Keep two batteries from jumping off the floor of an electrics box on a rough-terrain mower.

Datum: the box's front wall (x 0, rearward), the middle between the batteries (y 0) and their tops (z 0), in mm.

- The batteries are 77 deep and together 362 wide. Their poles stand at x 53 to 67.
- M6 nuts are in the wall at y ±150, z 20.4.
- A 6 mm foam pad, 60 × 20, goes on each battery at y ±90.5, squeezed by about a quarter.
- A circuit board stands off the wall above. Its lowest standoffs are at y 0 and ±80, z 28.5, and 4.2 in diameter.
- Load: 350 N upward in all, at 3 g.
- The poles must stay free for spanners.
- 300 a year.

The nuts are in the wall and the load comes from below, so an angle does the job: one leg screwed to the wall, one shelf over the batteries. It is 2 mm DC01, laser cut with a single bend, zinc plated, and 330 mm long so that it spans both screws and both pads.

The shelf lies 4.4 mm above the batteries, which squeezes the foam by 27%. It reaches 30 mm from the wall, enough for the 20 mm pads, and stops 23 mm short of the poles. The 350 N acts about 17 mm from the bend, but only the leg's two 70 mm ends are screwed down. Across these, less their 6.6 mm holes, it gives 70 MPa. The angle also bends along its length: each pad pushes with 175 N, 59.5 mm inboard of its screw, which puts 10.4 N m on the middle, where the leg is only 14 mm high. That gives about 120 MPa at the leg's top edge, with the angle's sideways bending counted in. DC01 yields at 140 MPa or more, so the clamp holds at 3 g, with about a sixth to spare.

The upright leg is 25 mm high to surround the screw heads. At that height it would hit the standoffs, so its middle 190 mm is cut down to 14 mm and passes 8 mm below them.

The part in FreeCAD (millimetres):

```python
"""Battery clamp. x and y are as in the brief; z = 0 is the shelf's underside, 4.4 above the batteries' tops."""

import math

import FreeCAD as App
import Part
from FreeCAD import Vector

SIDES = (-1, 1)  # left, right
BOX_T = 1.5
BOX_Z = (251, 541)
BATTERY = (77, 181, 167)
BATTERY_STRAP_Z = 340
PAD_GAP = 4.4
BOARD = (170, 80, 1.6)


def block(x0, x1, y0, y1, z0, z1):
    return Part.makeBox(x1 - x0, y1 - y0, z1 - z0, Vector(x0, y0, z0))


def rod(a, b, d):
    axis = Vector(*b) - Vector(*a)
    return Part.makeCylinder(d / 2, axis.Length, Vector(*a), axis)


def bend(centre, r):
    """Quarter arc in the xz plane, from the upright's side to the foot's."""
    k = r * math.sqrt(0.5)
    return Part.Arc(
        centre + Vector(-r, 0, 0),
        centre + Vector(-k, 0, -k),
        centre + Vector(0, 0, -r),
    ).toShape()


def fold(width, height, t, start, end):
    """L-shaped sheet t thick, with an inside bend radius of t, from start to end along y."""
    centre = Vector(2 * t, start, 2 * t)
    outer = [Vector(0, start, height), Vector(0, start, 2 * t), Vector(2 * t, start, 0), Vector(width, start, 0)]
    inner = [Vector(width, start, t), Vector(2 * t, start, t), Vector(t, start, 2 * t), Vector(t, start, height)]
    section = Part.Wire([
        Part.LineSegment(outer[0], outer[1]).toShape(),
        bend(centre, 2 * t),
        Part.LineSegment(outer[2], outer[3]).toShape(),
        Part.LineSegment(outer[3], inner[0]).toShape(),
        Part.LineSegment(inner[0], inner[1]).toShape(),
        bend(centre, t),
        Part.LineSegment(inner[2], inner[3]).toShape(),
        Part.LineSegment(inner[3], outer[0]).toShape(),
    ])
    return Part.Face(section).extrude(Vector(0, end - start, 0))


BATTERY_SCREWS = [(s * 204, BATTERY_STRAP_Z) for s in SIDES] + [(s * 150, BOX_Z[0] + BOX_T + BATTERY[2] + PAD_GAP + 16) for s in SIDES]
CLAMP_T = 2

t = CLAMP_T
clamp = fold(30, 25, t, -165, 165)
clamp = clamp.cut(block(-1, t + 1, -BOARD[0] / 2 - 10, BOARD[0] / 2 + 10, 14, 30))  # clears the board's standoffs
for y, _ in BATTERY_SCREWS[2:]:
    clamp = clamp.cut(rod((-1, y, 16), (3, y, 16), 6.6))

result = clamp
Part.show(result)
```
